- Level frame across a pilot's cabin. It props the two side walls apart where the rotor arms are bolted on, and guides cables.
- Datum: craft's centre; x forward, y left.
- Walls: inner faces at y = ±410. At full thrust each presses inward with 1,430 N at x = 117.
- Front: a 60 × 20 × 1.5 aluminium cross tube, rear face at x = 237, which may share the load.
- Rear limit: x = -137, where a hatch closes.
- The pilot needs |y| < 320 and x < 185 free, open to the rear.
- Bushes for 33 mm holes: x = -44 and 153, y = ±352.
- Bushes for 12 mm holes: x = 206 at y = -66, -44, 22, 44, 66; also (35, -352) and (118, -338). All bushes suit a 3 mm panel.
- Two cable hangers hang underneath at x = 210, y = ±120.
- Six a year.

The pilot's space makes this a U, open toward the hatch. It is one flat piece of 3 mm 6061-T6, cut by laser with all its holes, so it needs no bending or machining before it is welded in.

The arms are 84 mm wide, which leaves 9.5 mm of metal inside the 33 mm holes. The front bar is 45 mm wide and the inner corners have a radius of 20. With a radius of 40 the plate would reach 7.6 mm into the pilot's space at x = 185, y = ±320; with 20 it clears that point by 0.7 mm.

Because the rear is open, the walls' push bends the front bar. The cross tube welded along it shares the work. Through a cable hole, 1,430 N × 121 mm over about 2,070 mm³ is 84 MPa, and direct compression adds 4. That stays below the 96 MPa or so at which the alloy yields beside a weld. The plate stops just short of the front tube, so that it drops into the welding jig.

CAD program (build123d, mm):

```python
"""Upper bulkhead. x and y count from the craft's centre; z = 0 is the plate's underside, 105 below that centre."""

import math
from build123d import *

SECTION = [(34, -1122, 0), (316, -33, 3950), (261, 789, 650), (171, 1042, 370), (-26, 1212, 100),  # corners: x, z, radius
           (-150, 1004, 410), (-214, 564, 2050), (-111, -648, 3000), (-32, -1122, 0)]
HOOP_W = 30
HOOP_D = 20
HOOP_Y = 395
WEB_Y = HOOP_Y + HOOP_W / 2
BULKHEAD, BULKHEAD_Z, BULKHEAD_BAR, BULKHEAD_ARMS, WELD_GAP = 3, (-105, -365), 45, (84, 45), 0.15
TONGUE_HOLE = 33
PACK_X = 35
BOTTOM_PLUGS = {"front left": -66, "rear left": -44, "sensors": -22, "outside stop": 22, "rear right": 44, "front right": 66}
LEAD_HOLE = 12
PAIR_BUSH = (TONGUE_HOLE, 30.4)
LANE_Y = 352
DROP_X = (-44, 153)
SIGNAL_X = 206
CHARGE_DROP = (PACK_X, -LANE_Y)
STOP_DROP = (118, -338)
SIDES = (1, -1)  # left, right


def way(angle):
    return Vector(math.cos(angle), math.sin(angle))


def section_courses():
    """The straights and arcs of the section: station, length, first point, heading and radius (0 on a straight) of each."""
    corners = [Vector(x, z) for x, z, _ in SECTION]
    headings = [math.atan2((b - a).Y, (b - a).X) for a, b in zip(corners, corners[1:])]
    turns = [(b - a) % math.tau for a, b in zip(headings, headings[1:])] + [0]
    courses, station, point = [], 0, corners[0]
    for corner, heading, turn, (_, _, radius) in zip(corners[1:], headings, turns, SECTION[1:]):
        reach = radius * math.tan(turn / 2)
        straight = (corner - point).length - reach
        courses.append((station, straight, point, heading, 0))
        if radius:
            courses.append((station + straight, radius * turn, corner - way(heading) * reach, heading, radius))
        station, point = station + straight + radius * turn, corner + way(heading + turn) * reach
    return courses, station


COURSES, GIRTH = section_courses()


def section_point(station, out=0):
    """The point (x, z) at a station, set out from the outline of the cabin's frame in side view, and the heading there."""
    start, _, point, heading, radius = [c for c in COURSES if c[0] <= max(station, 0)][-1]
    if radius:
        centre = point + way(heading + math.pi / 2) * radius
        heading += (station - start) / radius
        point = centre + way(heading - math.pi / 2) * radius
    else:
        point = point + way(heading) * (station - start)
    return point + way(heading - math.pi / 2) * out, heading


CROWN = next(start + radius * (math.pi - heading % math.tau) for start, length, _, heading, radius in COURSES
             if radius and heading % math.tau + length / radius > math.pi)


def station(z, belly=True, out=0):
    """The station at height z on the belly or the back."""
    low, high = (0 if belly else GIRTH), CROWN
    for _ in range(40):
        middle = (low + high) / 2
        low, high = (middle, high) if section_point(middle, out)[0].Y < z else (low, middle)
    return low


def inside_x(z, belly, depth=HOOP_D):
    return section_point(station(z, belly, -depth), -depth)[0].X


PAIR_DROPS = [(x, side * LANE_Y) for side in SIDES for x in DROP_X]
LEAD_DROPS = [(SIGNAL_X, -u) for name, u in BOTTOM_PLUGS.items() if name != "outside stop"] + [CHARGE_DROP, STOP_DROP]
z = BULKHEAD_Z[0]
arm = BULKHEAD_ARMS[0]
holes = [(PAIR_DROPS, PAIR_BUSH[0]), (LEAD_DROPS, LEAD_HOLE)]

front, back = inside_x(z, True) - 2 * WELD_GAP, inside_x(z, False) + 2 * WELD_GAP
with BuildPart() as frame:
    with BuildSketch():
        with Locations((front, 0)):
            Rectangle(front - back, 2 * WEB_Y, align=(Align.MAX, Align.CENTER))
        with Locations((front - BULKHEAD_BAR, 0)):
            RectangleRounded(2 * (front - back), 2 * (WEB_Y - arm), 20, align=(Align.MAX, Align.CENTER), mode=Mode.SUBTRACT)  # the radius keeps clear of the pilot's space
        for places, d in holes:
            with Locations(*places):
                Circle(d / 2, mode=Mode.SUBTRACT)
    extrude(amount=BULKHEAD)

result = frame.part
```
